This is the fixed body of a linear axis that carries one end of a moving bridge. Take u from its idle end, v from its middle and w up from the steel bed it stands on. The bed has M5 threads at u 70, 220 and 370, v ±22, and two 4 mm dowels at v -13, u 30 and 600, whose spacing scatters by 0.25 mm. Inside, along v 0, runs a size 15 rail, 590 long with ten M4 screws every 60 from u 45 to 585, its seat at w 12, and a carriage 56 wide whose wings pass over at w 74. Bearing housings close both ends, 630 apart, each with M4 screws at (v, w) ±33.5, 62 and ±29.5, 6 and dowels at ±33.5, 50. They pass on 1.1 kN of screw thrust at w 58. Three sensors sit at u 135, 499 and 515, w 44, on whichever side faces outward. On the other side a bent nozzle greases the axis through two openings at u 22, w 25 and 42, which M5 screws close. Make 400 a year, one pattern for left and right.

A long part of constant section, 400 times a year, calls for an extrusion: a 6063-T6 channel 75 wide, with a 12 mm floor and 8 mm walls 72 high. That leaves 1.5 beside the carriage and 2 under its wings.

An extruded surface is not true enough for a rail. The seat, with its 1.5 mm high shoulder that the rail lies against, is milled in one set-up with both ends. The bearing housings then stand square to the rail. The underside is milled flat before that, and the seat parallel to it; left as extruded, it would let the six screws pull the seat out of true on the bed.

One dowel enters a round hole, 4.02 wide. The other lies in a slot that allows 1 mm each way along the body, so the scatter in spacing cannot jam it while the direction stays fixed. The M5 heads sink 5.5 into the floor, which leaves 6.5 beneath them and keeps them clear of the guide blocks on the rail.

Sensor threads and the two grease openings near the idle end are repeated in both walls, so one body serves either side. Black anodising finishes it.

The model, in CadQuery:

```python
"""Y body; x, y and z are the brief's u, v and w."""

import cadquery as cq

SIDES = (-1, 1)
PITCH = 0.7  # M4
CLEAR = 5.5  # M5
COUNTERBORE = 9.5
PRESS = -0.02
SLIP = 0.02
SLOT_FLOAT = 1  # how far a dowel may lie off the middle of its slot
FLOOR = 12
SIDE_WALL = 8
PROUD = 0.5  # the thrust pair stands out of its seat, so that the retainer preloads it
SHOULDER_W, SHOULDER_H = 3, 1.5  # the datum rail lies against it
RAIL_W, RAIL_PITCH = 15, 60

length, width, wall_top, height = 630, 75, 72, 94
rail_length = 590
nut_t = 10
at, carriage = 493, 180
feet_v, post, overrun = 22, 16, 18

RETAINER_T = 5.5
BUFFER_L = 16
SENSOR_HOLE, SENSOR_BELOW = 8, 44
GREASE_PORTS = [(22, 25), (22, 42)]  # for a bent nozzle; screws plug them
FLAG_W = 30
feet = (70, 220, 370)
pin, slot = [(u, -13) for u in (30, length - 30)]  # the second dowel lies in a slot

deck, thrust = height - 8, length - PROUD
flag = (wall_top + 2 + deck) / 2
ends = [(s * (width - SIDE_WALL) / 2, wall_top - 10) for s in SIDES] + [(s * (width / 2 - 8), FLOOR / 2) for s in SIDES]
end_pins = [(v, w - 12) for v, w in ends[:2]]
low = post + BUFFER_L + nut_t + carriage / 2 - FLAG_W / 2
high = thrust - RETAINER_T - BUFFER_L - carriage / 2 + FLAG_W / 2
sensors = [low + overrun, high - overrun - 16, high - overrun]

# body section
back, inner, datum = width / 2, width / 2 - SIDE_WALL, RAIL_W / 2
side = [(inner, FLOOR), (inner, wall_top), (back, wall_top), (back, 19), (back - 1, 18), (back - 1, 15), (back, 14), (back, 0)]
shoulder = [(datum, FLOOR), (datum, FLOOR + SHOULDER_H), (datum + SHOULDER_W, FLOOR + SHOULDER_H), (datum + SHOULDER_W, FLOOR)]

body = (
    cq.Workplane("YZ")
    .polyline(side + [(-v, w) for v, w in reversed(side)] + shoulder)
    .close()
    .extrude(length)
)
body = body.edges("|X").filter(lambda e: abs(abs(e.Center().y) - inner) < 0.01).fillet(1)
body = body.edges("|X and >Z and (<Y or >Y)").fillet(2)
body = body.edges("|X and <Z").fillet(1)

# rail screws, feet and dowels through the floor
# The slot holds the joint's second dowel sideways only, so that the pitch of the two may stray.
body = (
    body.copyWorkplane(cq.Workplane("XY", origin=(length / 2, 0, FLOOR)))
    .rarray(RAIL_PITCH, 1, int(rail_length // RAIL_PITCH) + 1, 1)
    .hole(4)
    .copyWorkplane(cq.Workplane("XY", origin=(0, 0, FLOOR)))
    .pushPoints([(u, s * feet_v) for u in feet for s in SIDES])
    .cboreHole(CLEAR, COUNTERBORE, 5.5)
    .pushPoints([pin])
    .hole(4 + SLIP)
    .pushPoints([slot])
    .slot2D(2 * SLOT_FLOAT + 4 + SLIP, 4 + SLIP)
    .cutBlind(-FLOOR)
)

# blind threads in the ends, with the tap drill three pitches deeper, and dowel holes
for u, outward in ((0, -1), (length, 1)):
    end = cq.Plane(origin=(u, 0, 0), xDir=(0, outward, 0), normal=(outward, 0, 0))
    body = (
        body.copyWorkplane(cq.Workplane(end))
        .pushPoints(ends)
        .cboreHole(round(4 - PITCH, 1), 4, 11, 11 + 3 * PITCH)
        .pushPoints(end_pins)
        .hole(4 + PRESS, 8)
    )

# sensor holes and grease ports through both side walls
body = (
    body.copyWorkplane(cq.Workplane("XZ", origin=(0, -width / 2, 0)))
    .pushPoints([(u, flag - SENSOR_BELOW + SENSOR_HOLE) for u in sensors])
    .hole(3)
    .pushPoints(GREASE_PORTS)
    .hole(5)
)

result = body
```
